This sliding jaw carries a finger on a pneumatic gripper. Millimetres, jaw closed: y from the gripper's middle outward, z from the jaw's underside, x from its centre plane.

- Finger face at z 12.2: M4 threads at y 15 and 28; a 5 mm key, 2 deep, and a 3 mm pin at y 21.5.
- It slides 6 mm outward on two fixed 3 mm hardened rods at x ±6.3, z 8.2, in a channel 12 wide.
- A lever 4 thick drives it through a round 3 mm tip at y 6.27, whose centre moves between z 10.2 and 11. The lever's fixed 3 mm pivot pin crosses the channel at y 9, z 4.
- Closing ends on a 2.5 mm upright pin at y 0, which reaches down to z 11.7. A plate lies above at z 14.2.
- A 7 mm rod at y 0 has its head at z 4.1, and rises as the jaw opens.
- The tip pushes with up to 432 N. Fingers grip up to 40 mm above their face.
- 3,000 a year.

The lever's tip decides the material. 432 N on about 3.2 mm of line contact presses with some 1,800 MPa, so the jaw is milled from 16MnCr5, case-hardened, and ground on its guide pads.

It is 11.6 mm wide. Each flank has a 3.04 mm round groove, relieved in the middle to leave two pads at the ends of the jaw, where they resist the finger's tilting best. The groove mouths are flared.

The inner end is raised to 13.8 mm, which puts a 1.2 mm roof over the lever's socket and gives the stop pin a face to meet. Below, a step at 5.8 mm clears the pivot pin by 0.3 mm and passes over the rod's head. A 4.2 mm pocket keeps the lever central, and its chamfered mouth leads the tip in during assembly. The socket is 3.03 mm wide, so the tip has 0.03 mm of play. Step and recess corners have 0.5 mm radii against quench cracks.

The model, in build123d:

```python
"""Jaw."""

from build123d import *

SIDES = (-1, 1)
DOWN = (Align.CENTER, Align.CENTER, Align.MAX)
PITCH = {2.5: 0.45, 3: 0.5, 4: 0.7, 5: 0.8}  # ISO metric coarse threads
TAP_RUN = 1.7  # pitches that a tap goes past a screw's tip, and a drill past the tap
LEAD = 0.3  # lead-in chamfers and broken edges
RUN = 0.04  # play of the guides
LINK_PLAY = 0.03  # play of the levers on their pins and at their tips
PILOT_UNDER, PILOT_PAST = 0.2, 0.8  # a reamed hole is drilled this much smaller and deeper
PIVOT_Y = 9
ROD_ARM = 7.7
JAW_ARM = 7
LEVER_T = 4
TIP_D = 3
TIP_SLOT = TIP_D + LINK_PLAY
TIP_DROP = 3  # of the rod's arm below the pivot, with the jaws closed
LEVER_RATIO = ROD_ARM / JAW_ARM
GUIDE_D, GUIDE_X, GUIDE_Z = 3, 6.3, 31.7
JAW_W, JAW_OUTER = 11.6, 32
CENTRE_PIN_D = 2.5
JAW_INNER = CENTRE_PIN_D / 2  # the jaws close on the centre pin, so that the air takes up the levers' play
JAW_Z, PAD_H, HUMP_H = 23.5, 12.2, 13.8
RAMP_Y = 10.2
JAW_CHAMFER, JAW_EDGE = 0.6, 0.2
JAW_ROOT_R = 0.5  # in the corners of step and recess, against quench cracks
FINGER_M, FINGER_Y, FINGER_PITCH = 4, 21.5, 13
FINGER_THREAD = 6
RECESS_W, RECESS_DEPTH = 5, 2
LOCATOR_D, LOCATOR_DEPTH = 3, 4  # for a finger's dowel
STEP_Y, STEP_H, STEP_CHAMFER = 12.2, 5.8, 1  # clears the pivot and the rod's head
POCKET_W, POCKET_H, POCKET_R = LEVER_T + 0.2, 9.5, 1.3  # keeps the lever in the middle
POCKET_LEAD, POCKET_LEAD_Y = 0.4, 9
SOCKET_Y, SOCKET_L, SOCKET_H = PIVOT_Y - TIP_DROP / LEVER_RATIO, 7.2, 12.6  # takes the lever's tip
RELIEF_D, RELIEF_X, RELIEF_OUT = 4, 6.5, 0.6  # ball cuts that flare each groove's mouths, and part it into two bearing pads
RELIEF_Y = (13.5, 17)  # between the pads


def facing(normal, points):
    """Places on a face that looks along normal."""
    return Locations(*[Plane(origin=point, z_dir=normal).location for point in points])


def hole(d, depth, lead=0.0):
    """A hole at each current place, with a 45 degree lead-in."""
    Cylinder(d / 2, depth, align=DOWN, mode=Mode.SUBTRACT)
    if lead:
        Cone(d / 2, d / 2 + lead, lead, align=DOWN, mode=Mode.SUBTRACT)


def tapped_hole(m, depth, lead=0.0):
    hole(m, depth, lead)
    hole(m - PITCH[m], depth + TAP_RUN * PITCH[m])


def reamed_hole(d, depth):
    hole(d, depth, LEAD)
    hole(d - PILOT_UNDER, depth + PILOT_PAST)


with BuildPart() as jaw:
    with BuildSketch(Plane.YZ) as flank:
        Polygon(
            (STEP_Y, 0), (JAW_OUTER, 0), (JAW_OUTER, PAD_H), (RAMP_Y, PAD_H), (RAMP_Y - (HUMP_H - PAD_H), HUMP_H), (JAW_INNER, HUMP_H),
            (JAW_INNER, STEP_H + STEP_CHAMFER), (JAW_INNER + STEP_CHAMFER, STEP_H), (STEP_Y, STEP_H), align=None)
        with Locations((FINGER_Y, PAD_H)):
            RectangleRounded(RECESS_W, 2 * RECESS_DEPTH, JAW_ROOT_R, mode=Mode.SUBTRACT)
        fillet(flank.vertices().sort_by_distance((STEP_Y, STEP_H, 0))[0], JAW_ROOT_R)
        chamfer([flank.vertices().sort_by_distance((y, PAD_H, 0))[0] for y in (FINGER_Y - RECESS_W / 2, FINGER_Y + RECESS_W / 2, JAW_OUTER)], JAW_EDGE)
    extrude(amount=JAW_W / 2, both=True)
    chamfer(jaw.edges().filter_by(Axis.Y).group_by(Axis.Z)[0], JAW_CHAMFER)

    # Guide grooves
    with facing((0, 1, 0), [(side * GUIDE_X, JAW_OUTER, GUIDE_Z - JAW_Z) for side in SIDES]):
        hole(GUIDE_D + RUN, JAW_OUTER)
    for side in SIDES:
        with facing((0, 1, 0), [(side * RELIEF_X, y, GUIDE_Z - JAW_Z) for y in (JAW_INNER - RELIEF_OUT, JAW_OUTER + RELIEF_OUT)]):
            Sphere(RELIEF_D / 2, mode=Mode.SUBTRACT)
        with BuildSketch(Plane.XY.offset(GUIDE_Z - JAW_Z)) as relief:
            with Locations((side * RELIEF_X, sum(RELIEF_Y) / 2)):
                SlotCenterToCenter(RELIEF_Y[1] - RELIEF_Y[0], RELIEF_D, rotation=90)
            split(bisect_by=Plane((side * RELIEF_X, 0, 0), z_dir=(side, 0, 0)))
        revolve(relief.sketch, Axis((side * RELIEF_X, 0, GUIDE_Z - JAW_Z), (0, 1, 0)), mode=Mode.SUBTRACT)

    # Room for the lever, and the socket that its tip drives
    with BuildSketch():
        RectangleRounded(POCKET_W, 2 * STEP_Y, POCKET_R)
    extrude(amount=POCKET_H, mode=Mode.SUBTRACT)
    with BuildSketch(Plane.XY.offset(STEP_H)):
        SlotCenterToCenter(2 * POCKET_LEAD_Y, POCKET_W + 2 * POCKET_LEAD, rotation=90)
    extrude(amount=2 * POCKET_LEAD, taper=45, mode=Mode.SUBTRACT)
    with BuildSketch():
        with Locations((0, SOCKET_Y)):
            SlotOverall(SOCKET_L, TIP_SLOT)
    extrude(amount=SOCKET_H, mode=Mode.SUBTRACT)

    # Finger face
    with Locations(*[(0, FINGER_Y + side * FINGER_PITCH / 2, PAD_H) for side in SIDES]):
        tapped_hole(FINGER_M, FINGER_THREAD, LEAD / 2)
    with Locations((0, FINGER_Y, PAD_H - RECESS_DEPTH)):
        reamed_hole(LOCATOR_D, LOCATOR_DEPTH)

result = jaw.part
```
